A camera head turns under a robot's platform on this fixed spindle; its leads come down the middle. Depths are from the platform plate's underside. The plate, 5 mm thick, has a 26.2 mm hole and four M5 clearance holes on a 58 mm circle. A rotary seal of 36 mm bore has its lip about 74 mm down. Two bearings, 30 mm bore and 7 mm wide, start at 76.5 and 87.5 mm. A worm wheel of 30 mm bore lies below them from 94.5 to 110 mm, held by a set screw 98.5 mm down, and must not turn or drop. The head weighs 5 kg with its sensors and may be pushed sideways with 100 N, 155 mm down. Indoor use; 100 a year.

Everything here is round and shares one axis, so the spindle is turned from 6061. The flange is done first, then both bearing seats and the seal land in one chucking, so that they run true to each other.

A 70 mm flange, 8 mm thick, takes the four M5 threads, and a 26 mm pilot centres it in the plate. The shaft is 36 mm for the seal, with a 40 mm collar above, and steps to 30 mm at a shoulder 76.5 mm down, which locates the upper bearing. Below the bearings it loses 0.03 mm so the wheel slides on. A 0.5 mm flat takes the set screw, and a circlip groove at 110 mm keeps the wheel from dropping.

The 22 mm bore passes the leads. At the shoulder, 100 N makes 7.9 N m, only 4 MPa. Hard anodising gives the seal's lip a surface that soft aluminium wouldn't. A layer of 0.05 mm adds about 0.05 mm to each outside diameter, so the shaft is turned that much under the model's sizes, which are the finished ones, and the M5 threads are plugged.

The model, in CadQuery:

```python
"""Neck. The hollow pan spindle, fixed under the platform's plate, whose underside is z = -577; depths run toward -z."""

import cadquery as cq

F6806 = (30, 42, 7, 45, 1.5)
CIRCLIP = {8: (0.8, 7.6, 0.9, 1.5, 3.2), 12: (1, 11.5, 1.1, 1.8, 3.3), 20: (1.2, 19, 1.3, 2.6, 4), 30: (1.5, 28.6, 1.6, 3.5, 5)}
SLIP_FIT = 0.03  # comes off a shaft under a hub
FLAT = 0.5  # depth of the flats under set screws

FLOOR_Z = -577
NECK_D, NECK_BORE, NECK_FLANGE, NECK_PCD, NECK_PILOT, NECK_END = 36, 22, 70, 58, 26, -692
NECK_COLLAR_D, NECK_COLLAR_Z = 40, -594
TOP_Z = -657
HOUSING_Z = (-670, -646)
SEAL_ROOM = 9
WHEEL_FACE = 8
WORM_Z = 26


def turned(*profile):
    """Revolves a profile of (diameter, z) about z."""
    return cq.Workplane("XZ").polyline([(d / 2, z) for d, z in profile]).close().revolve(360, (0, 0), (0, 1))


def groove(d, z0, z1, less=0):
    """The profile of a circlip's groove in a shaft of that diameter."""
    return [(d - less, z0), (CIRCLIP[d][1], z0), (CIRCLIP[d][1], z1), (d - less, z1)]


PAN_WHEEL_Z = TOP_Z - WORM_Z
SEAL_FLOOR = HOUSING_Z[1] - SEAL_ROOM

d, shoulder, clip = F6806[0], SEAL_FLOOR + F6806[4], PAN_WHEEL_Z - WHEEL_FACE / 2
slip, journal = d - SLIP_FIT, HOUSING_Z[0] - F6806[4]

neck = turned(
    (NECK_BORE, NECK_END), (d - 1, NECK_END), (slip, NECK_END + 0.5),
    *groove(d, clip - CIRCLIP[d][2], clip, SLIP_FIT),
    (slip, journal - 2), (d, journal), (d, shoulder),
    (NECK_D - 2, shoulder), (NECK_D, shoulder + 1.5), (NECK_D, NECK_COLLAR_Z),
    (NECK_COLLAR_D, NECK_COLLAR_Z), (NECK_COLLAR_D, FLOOR_Z - 8),
    (NECK_FLANGE, FLOOR_Z - 8), (NECK_FLANGE, FLOOR_Z),
    (NECK_PILOT, FLOOR_Z), (NECK_PILOT, FLOOR_Z + 3.5), (NECK_PILOT - 1, FLOOR_Z + 4), (NECK_BORE, FLOOR_Z + 4),
)

screw_holes = (
    cq.Workplane("XY", origin=(0, 0, FLOOR_Z))
    .polarArray(NECK_PCD / 2, 45, 360, 4)
    .circle(5 / 2)
    .extrude(-8)
)

flat = (
    cq.Workplane("XY")
    .box(d / 2 + FLAT, 2 * d, 7, centered=(False, True, False))
    .translate((d / 2 - FLAT, 0, PAN_WHEEL_Z + 4))
)

result = neck.cut(screw_holes).cut(flat)
```
